This is the body of a press gauge: it screws into the press, leads oil at up to 1,000 bar to a coiled tube, and carries movement, dial and case; 20,000 are needed a year. From the stem's axis, with y up and z forward from the inner face of the case's back, it meets a G1/2 port to EN 837-1 (20 mm of stem with a 6 x 3 mm spigot, 22 mm spanner, about 60 N m), an M4 inlet screw with a 4.5 mm head, a 1 mm case with a 25.3 mm collar reaching z = -5 and M4 screws at x = ±21, an oval tube of 4 x 4.4 mm (long side along z) coming down to y = 9, z = 4.5, a movement plate at z = 14 with its lower edge at y = 2.5 and M3 screws at (±6, 6.5), and a dial at z = 26.5 with M2 screws at (±6.5, -10) and (-15, -5.5). The case's flat floor has a radius of 47 mm about y = 30.

Ears 54 mm across on a piece 61.5 mm long would need 1.2 kg of bar for 0.23 kg of socket, so it is hot forged in brass CW617N with 3° of draft and 1 mm of stock on the seats. The dies part at the flange's back. The flange has a radius of 17 mm, which just reaches the edge of the case's flat floor.

A 3.3 mm bore runs up the stem and meets a 2.5 mm cross hole from the tube's pocket. At the 18 mm thread relief the hoop stress is 100 × (9² + 1.65²) / (9² - 1.65²) = 107 MPa; the edge where the two holes meet sees more, and is still to be tested. The pocket is nearly 8 mm deep and leaves 0.1 mm round the tube for braze.

A groove of 22.1 mm leaves 1.6 mm under the collar, which squeezes a 2 mm O-ring by 20%. The inlet is recessed 1.8 mm, so the screw's head stays inside the spigot. Milling the movement's seat leaves a 1 mm shoulder at y = 2.5 that squares the plate.

CAD program (CadQuery, mm):

```python
"""Socket."""

import cadquery as cq
from math import acos, cos, radians, sin, tan

CASE_T = 1
COLLAR_R = 0.8
DIAL_Z = 27.5
DIAL_SCREWS = [(-6.5, -40), (6.5, -40), (-15, -35.5)]
STEM_Y = -30  # EN 837-1 lower back connection
SOCKET_Z = CASE_T
FLANGE_R, FLANGE_T, EAR_R, CASE_SCREW_X = 17, 6.5, 6, 21
BLOCK_X, BLOCK_Y, BLOCK_R, PAD_EDGE = 5.5, 10.5, 4, -1.5
FORGE_DRAFT, FORGE_STOCK, FORGE_R = 3, 1, 2
NECK_D, NECK_L, FLATS, FLATS_L = 25, 15, 22, 9.5
GROOVE_D = 22.1
GROOVE_W = 2.5
GROOVE_Z = -COLLAR_R - CASE_T - GROOVE_W / 2
THREAD_D = 20.96
THREAD_L = 17
SPIGOT_D = 6
SPIGOT_L = 3
RELIEF_D, RELIEF_L, THREAD_CHAMFER = 18, 3, 1.3
STEM_L = NECK_L + THREAD_L + SPIGOT_L
BORE_D, BORE_L, CROSS_D, CROSS_SHORT, TUBE_SEAT_Y, BRAZE_GAP = 3.3, 40, 2.5, 0.5, 9, 0.1
MOVEMENT_SCREWS = [(-6, -23.5), (6, -23.5)]
M2_HOLE, M3_HOLE, M4_HOLE = (2, 0.4, 5.2, 6.5), (3, 0.5, 6, 7.5), (4, 0.7, 8, 8)  # thread, pitch, its depth, core depth
RECESS_D, RECESS_L, INLET_THREAD_L = 4.6, 1.8, 8.5  # sinks the restrictor in the spigot
RESTRICTOR_D = 4
TUBE_W = 4
TUBE_H = 4.4
TUBE_Z = 5.5
PLATE_Z = 15
PLATE_EDGE = 4
SEAT_EDGE = MOVEMENT_SCREWS[0][1] - PLATE_EDGE - STEM_Y  # the seat's shoulder, against which the back plate's edge squares the movement
SEAT_H, PAD_H, TUBE_SEAT_Z = PLATE_Z - SOCKET_Z, DIAL_Z - SOCKET_Z, TUBE_Z - SOCKET_Z
DIAL_HOLES = [(x, y - STEM_Y) for x, y in DIAL_SCREWS]
MOVEMENT_HOLES = [(x, y - STEM_Y) for x, y in MOVEMENT_SCREWS]
EAR_HOLES = [(-CASE_SCREW_X, 0), (CASE_SCREW_X, 0)]
TAPPED = {"dial": (DIAL_HOLES, PAD_H, M2_HOLE), "movement": (MOVEMENT_HOLES, SEAT_H, M3_HOLE), "case": (EAR_HOLES, FLANGE_T, M4_HOLE)}


def turned(corners):
    """A body of revolution about z from a half section (r, z)."""
    return cq.Workplane("XZ").polyline(corners).close().revolve(360, (0, 0), (0, 1))


def drilled(diameter, depth):
    """The room of a hole from z = 0 down, with the point of a 118 degree drill."""
    return turned([(0, 0), (0, -depth - diameter / 2 / tan(radians(59))), (diameter / 2, -depth), (diameter / 2, 0)])


def flange_outline(z):
    lean = acos((FLANGE_R - EAR_R) / CASE_SCREW_X)
    flange_x, flange_y = FLANGE_R * cos(lean), FLANGE_R * sin(lean)
    ear_x, ear_y = CASE_SCREW_X + EAR_R * cos(lean), EAR_R * sin(lean)
    return (
        cq.Workplane("XY", origin=(0, 0, z))
        .moveTo(flange_x, flange_y)
        .threePointArc((0, FLANGE_R), (-flange_x, flange_y))
        .lineTo(-ear_x, ear_y)
        .threePointArc((-CASE_SCREW_X - EAR_R, 0), (-ear_x, -ear_y))
        .lineTo(-flange_x, -flange_y)
        .threePointArc((0, -FLANGE_R), (flange_x, -flange_y))
        .lineTo(ear_x, -ear_y)
        .threePointArc((CASE_SCREW_X + EAR_R, 0), (ear_x, ear_y))
        .close()
    )


def socket_forging():
    """Flange and stepped block with their forging draft, faced at the flange's back and the dial pads."""
    slope = tan(radians(FORGE_DRAFT))
    top, step = PAD_H + FORGE_STOCK, SEAT_H + FORGE_STOCK
    block = (
        cq.Workplane("XY", origin=(0, 0, FLANGE_T))
        .polyline([*DIAL_HOLES[:2], (BLOCK_X, BLOCK_Y), (-BLOCK_X, BLOCK_Y), DIAL_HOLES[2]])
        .close()
        .offset2D(BLOCK_R)
        .extrude(PAD_H - FLANGE_T, taper=FORGE_DRAFT)
    )
    above_step = (
        cq.Workplane("YZ")
        .polyline([(PAD_EDGE, step), (reach, step), (reach, top), (PAD_EDGE - (top - step) * slope, top)])
        .close()
        .extrude(reach, both=True)
        .faces("<Z")
        .edges("<Y")
        .fillet(FORGE_R)
    )
    block_foot = cq.selectors.BoxSelector((-25, -25, FLANGE_T - 1), (25, 25, FLANGE_T + 1), boundingbox=True)
    return (
        cq.Workplane("XY")
        .circle(reach)
        .extrude(FLANGE_T)
        .union(block)
        .edges(block_foot)
        .fillet(FORGE_R)
        .cut(above_step)
        .intersect(flange_outline(-FORGE_STOCK).extrude(top + FORGE_STOCK, taper=FORGE_DRAFT))
    )


def stem_profile():
    """The turned stem, from the spigot's end to the flange."""
    face, relief = -NECK_L - THREAD_L, -NECK_L - RELIEF_L
    return [(SPIGOT_D / 2 - 0.2, -STEM_L), (SPIGOT_D / 2, -STEM_L + 0.2), (SPIGOT_D / 2, face), (THREAD_D / 2 - THREAD_CHAMFER, face),
            (THREAD_D / 2, face + THREAD_CHAMFER), (THREAD_D / 2, relief), (RELIEF_D / 2, relief), (RELIEF_D / 2, -NECK_L),
            (NECK_D / 2 - 0.5, -NECK_L), (NECK_D / 2, -NECK_L + 0.5), (NECK_D / 2, 0)]


reach = CASE_SCREW_X + 2 * EAR_R
neck_root = cq.selectors.BoxSelector((-13, -13, -0.1), (13, 13, 0.1), boundingbox=True)
socket = (
    socket_forging()
    .union(turned([(0, -STEM_L), *stem_profile(), (0, 0)]))
    .edges(neck_root)
    .fillet(0.4)
)

# O-ring groove
socket = socket.cut(
    cq.Workplane("XY", origin=(0, 0, GROOVE_Z)).circle(NECK_D).circle(GROOVE_D / 2).extrude(GROOVE_W / 2, both=True)
)

# spanner flats
socket = socket.cut(
    cq.Workplane("XY", origin=(0, 0, -NECK_L)).circle(NECK_D).rect(FLATS, FLATS).extrude(FLATS_L)
)

# movement seat
socket = socket.cut(
    cq.Workplane("XY", origin=(0, SEAT_EDGE, SEAT_H)).box(reach, reach, PAD_H, centered=(True, False, False))
)

for holes, height, (thread, pitch, thread_depth, core_depth) in TAPPED.values():
    for x, y in holes:
        socket = socket.cut(drilled(thread - pitch, core_depth).translate((x, y, height)))
        socket = socket.cut(cq.Workplane("XY", origin=(x, y, height)).circle(thread / 2).extrude(-thread_depth))

# oil bore, tapped for the restrictor
inlet = cq.Workplane("XY", origin=(0, 0, -STEM_L))
socket = (
    socket
    .cut(drilled(BORE_D, BORE_L).rotate((0, 0, 0), (1, 0, 0), 180).translate((0, 0, -STEM_L)))
    .cut(inlet.circle(RESTRICTOR_D / 2).extrude(INLET_THREAD_L))
    .cut(inlet.circle(RECESS_D / 2).extrude(RECESS_L))
)

tube_seat = cq.Plane(origin=(0, TUBE_SEAT_Y, TUBE_SEAT_Z), xDir=(0, 0, 1), normal=(0, 1, 0))
socket = socket.cut(
    cq.Workplane(tube_seat).slot2D(TUBE_H + 2 * BRAZE_GAP, TUBE_W + 2 * BRAZE_GAP).extrude(FLANGE_R)
)

# cross hole
socket = socket.cut(
    drilled(CROSS_D, TUBE_SEAT_Y - CROSS_SHORT)
    .rotate((0, 0, 0), (1, 0, 0), -90)
    .translate((0, TUBE_SEAT_Y, TUBE_SEAT_Z))
)

result = socket
```
